This is the end wall of a folded steel battery tray. The tray is 969 mm wide inside, with a 5 mm radius where floor meets sides, and the wall stands on its floor.

Heights are from the floor's top. Against the wall stands a row of six cells, each 158 wide and 370 high, at 159 mm pitch about the middle. Three foam pads, 300 × 200, are glued to its inner face with their centres at 145. Air must reach the cells above the pads. The whole battery of 624 kg leans on the wall when the empty cart brakes at 2 m/s². We build 120 walls a year.

Braking gives 624 × 2 = 1.25 kN, acting at the pads' centre. Taken as a plate held only at its foot, 5 mm S235 sees 1.25 kN × 145 mm on 4,040 mm³, or 45 MPa. The welds to the tray's sides lower that, so no folded edge or rib is needed.

The wall is a laser-cut flat, 969 × 330. Its two lower corners are rounded to 6, to clear the tray's inside bend. Six holes of 50, one in line with each cell, let air through. They are centred at 280, so their lower edge is 10 above the pads, and 25 of plate is left over them.

CAD program (CadQuery, mm):

```python
"""Tray end."""

import cadquery as cq

CELL = (158, 174, 370)
CELL_GAP = 1
CELL_COLUMNS = 6
CELL_XS = [(k - (CELL_COLUMNS - 1) / 2) * (CELL[0] + CELL_GAP) for k in range(CELL_COLUMNS)]
TRAY_T = 5
TRAY_END_H = 330
TRAY_VENT = 50
FOAM_GAP = 8
TRAY_X = CELL_XS[-1] + CELL[0] / 2 + FOAM_GAP


wall = (
    cq.Workplane("XY")
    .box(2 * TRAY_X, TRAY_END_H, TRAY_T, centered=(True, False, False))
    .edges("|Z")
    .edges("<Y")
    .fillet(TRAY_T + 1)
    .faces(">Z")
    .workplane(origin=(0, 0, 0))
    .pushPoints([(x, TRAY_END_H - TRAY_VENT) for x in CELL_XS])
    .hole(TRAY_VENT)
)

result = wall
```
